Please design the port aileron of a 2 m drone, 24 a year. Coordinates: x outboard from the centre plane, y aft from the wing's leading edge, z up from the floor.

It hinges at y 180, z 168.2 on a 2 mm rod that is pushed in from the root, and swings 20° each way. The wing's bay runs from x 498.4 to 831.6, with a hollow of 7.9 radius round the hinge. The wing is about 14.5 thick there, and its trailing edge runs from y 236 to 231; the aileron continues that section. A fixed knuckle, 7 across, from x 638 to 642, carries the rod's middle and locates the aileron along the span. The rod turns in polymer sleeves, 3.5 across and 3 long. A pushrod's M2 ball stud joins it at x 600, 17 below the hinge; the ball's middle stands 4.6 outboard of the horn's face, at x 605.85.

Air load is 0.13 N m; a stalled servo pushes with 35 N. The black skin warms by 45 K in the sun.

Weight behind a hinge is unwelcome, so the aileron is a hollow shell with 0.8 mm skins. PA12 powder printing makes it in one piece with its horn. A 5 mm hole through each end lets the loose powder out.

The part of the hollow that follows the skins begins at y 181, 1 mm behind the hinge line, which leaves at least 0.8 mm there. Ahead of it a ledge runs along the inside of each skin, from y 179 to 181 and to within 5.5 mm of the hinge's height. The two weigh about 1 g, close to the hinge. From y 180 the top skin would miss that: it would be only 0.4 mm thick at the inboard end, and reach 0.8 mm near x 630. The wing's skin stands up to 7.7 mm above the hinge, so the hollow under it would rise to 6.9 mm, right behind a nose of 7.3 mm. The bottom skin would miss too, by less: it would be 0.7 mm thick at the inboard end, and reach 0.8 mm near x 690.

The nose is round, 7.3 mm in radius and centred on the hinge, so the gap to the wing stays 0.6 mm through the whole swing. Ribs 4 mm thick at the ends hold a bush each, and a third bush sits beside the knuckle. The notch there leaves 0.4 mm at each side of the knuckle.

Length is set by warmth. From the knuckle to the far end is 190 mm, and nylon grows there by 190 x 0.000105 x 45 = 0.9 mm. The aileron is 330 mm long, with 1.6 mm free at each end.

The 2.5 mm horn stands on a 3 mm web inside. It is about 12 mm wide where it leaves the skin, so 35 N bends it with some 6 MPa. The ball's offset also twists it, with about 14 MPa of shear near the stud.

The model, in CadQuery:

```python
"""Port aileron."""

import math
import cadquery as cq

GLUE = 0.2  # play across a bonded seat
CLEAR = {2: 2.2, 3: 3.4, 4: 4.5, 5: 5.3}  # clearance holes
WING = [(150, -5, 242, 167, 164), (840, 3, 231, 166, 164)]
ROOT_X, TIP_X = WING[0][0], WING[1][0]
WING_SEAM = 490  # each wing is printed in three lengths
WING_THICK, WING_CAMBER, CAMBER_AT = 0.12, 0.025, 0.4  # of the chord
EDGE = 1.2  # thickness of the trailing edges
SKIN = 0.8
RIB = 1
OUTER_RIBS = (530, 640, 740)
HINGE_BORE = 2.6
NOSE_R = 7.3
NOSE_WALL = 1.1
LEDGE, LEDGE_Z = 1, 5.5  # reach fore and aft of the hinge line, and height from it, of the ledges that keep the skins whole at the step behind the nose
HINGE_BUSH = (3.5, 2.04, 3)  # outside, bore, length; the rod lines them up while their glue sets. With the ball links, a surface has 0.4 degrees of play
AILERON = (500, 830)
AILERON_Y = 180
AILERON_Z = 168.2
KNUCKLE_X, KNUCKLE_D, KNUCKLE_WIDTH, KNUCKLE_GAP = OUTER_RIBS[1], 7, 4, 0.4  # the aileron's middle bearing, which also locates it along the span
AILERON_BUSHES = [(AILERON[0], 1), (AILERON[1], -1), (KNUCKLE_X - KNUCKLE_WIDTH / 2 - KNUCKLE_GAP, -1)]
LINK_Y, LINK_Z, ARM, ARM_T = 66, 3, 17, 2.5  # servo axis to hinge; arm and horn are of one length
AILERON_BAY = (600, AILERON_Y - LINK_Y, AILERON_Z - LINK_Z)


def block(x0, x1, y0, y1, z0, z1):
    return cq.Workplane().box(x1 - x0, y1 - y0, z1 - z0, centered=False).translate((x0, y0, z0))


def rod(d, x0, x1, y, z):
    return cq.Workplane("YZ", origin=(x0, y, z)).circle(d / 2).extrude(x1 - x0)


def aerofoil(row, thick, camber, inset=0.0, edge=EDGE, count=11):
    """Points of a NACA four-digit section, from the trailing edge over the top, round the nose and back."""
    x, nose_y, tail_y, nose_z, tail_z = row
    chord = tail_y - nose_y

    def half(u):
        return 5 * thick * chord * (0.2969 * math.sqrt(u) - 0.126 * u - 0.3516 * u**2 + 0.2843 * u**3 - 0.1036 * u**4) + edge / 2 * u

    def point(s):
        u = s * s
        bow = 1 - ((u - CAMBER_AT) / (CAMBER_AT if u < CAMBER_AT else 1 - CAMBER_AT)) ** 2
        return cq.Vector(x, nose_y + u * chord, nose_z + (tail_z - nose_z) * u + camber * chord * bow + math.copysign(half(u), s))

    end = max(k / 2000 for k in range(2001) if half(k / 2000) > inset + 0.5) if inset else 1
    places = [math.sqrt(end) * k / count for k in range(count, -count - 1, -1)]
    return [point(s) + cq.Vector(1, 0, 0).cross(point(s - 1e-4) - point(s + 1e-4)).normalized() * inset for s in places]


def loop(points):
    return cq.Wire.assembleEdges([
        cq.Edge.makeSpline(points, parameters=list(range(len(points)))),
        cq.Edge.makeLine(points[-1], points[0]),
    ])


def wing_row(x):
    share = (x - ROOT_X) / (TIP_X - ROOT_X)
    return [a + (b - a) * share for a, b in zip(*WING)]


def wing(x0, x1, inset=0.0):
    sections = [loop(aerofoil(wing_row(x), WING_THICK, WING_CAMBER, inset)) for x in (x0, x1)]
    return cq.Workplane(obj=cq.Solid.makeLoft(sections, True))


def control_surface(outer, inner, span, y, z, horn_x, bushes, knuckles=()):
    """A hollow flap with a round nose, a bearing rib at each end, and a horn underneath."""
    x0, x1 = span

    def rounded(radius, a, b):
        return block(a, b, y, y + 100, z - 30, z + 30).union(rod(2 * radius, a, b, y, z))

    webs = [block(x - half, x + half, y - 10, y + 100, z - 30, z + 30) for x, half in ((horn_x, 1.5), ((horn_x + x1) / 2, RIB / 2))]
    notch = KNUCKLE_WIDTH / 2 + KNUCKLE_GAP
    webs += [block(x - notch - 4, x + notch + 2, y - 10, y + 13, z - 30, z + 30) for x in knuckles]
    webs += [block(x0, x1, y - LEDGE, y + LEDGE, *ends) for ends in ((z + LEDGE_Z, z + 30), (z - 30, z - LEDGE_Z))]
    hollow = inner.intersect(rounded(NOSE_R - NOSE_WALL, x0 + 4, x1 - 4))
    for web in webs:
        hollow = hollow.cut(web)

    horn = (
        cq.Workplane("YZ", origin=(horn_x - ARM_T / 2, y, z))
        .polyline([(2.5, 0), (-3.3, 1.1 - ARM), (3, -1.8 - ARM), (17, 0)])
        .close()
        .extrude(ARM_T)
        .moveTo(0, -ARM)
        .circle(3.6)
        .extrude(ARM_T)
        .moveTo(0, -ARM)
        .circle(CLEAR[2] / 2)
        .cutBlind(ARM_T)
    )

    flap = outer.intersect(rounded(NOSE_R, x0, x1)).union(horn).cut(hollow)
    flap = flap.cut(rod(HINGE_BORE, x0 - 1, x1 + 1, y, z))
    for x, way in bushes:
        flap = flap.cut(rod(HINGE_BUSH[0] + GLUE, x - way / 4, x + way * HINGE_BUSH[2], y, z))
    flap = flap.cut(rod(5, x0 - 1, x1 + 1, y + 9, z - 0.3))  # lets the powder out
    for x in knuckles:
        flap = flap.cut(block(x - notch, x + notch, y - 10, y + KNUCKLE_D / 2 + 1.5, z - 30, z + 30))
    return flap


result = control_surface(
    wing(WING_SEAM, TIP_X),
    wing(WING_SEAM - 1, TIP_X + 1, SKIN),
    AILERON,
    AILERON_Y,
    AILERON_Z,
    AILERON_BAY[0],
    AILERON_BUSHES,
    [KNUCKLE_X],
)
```
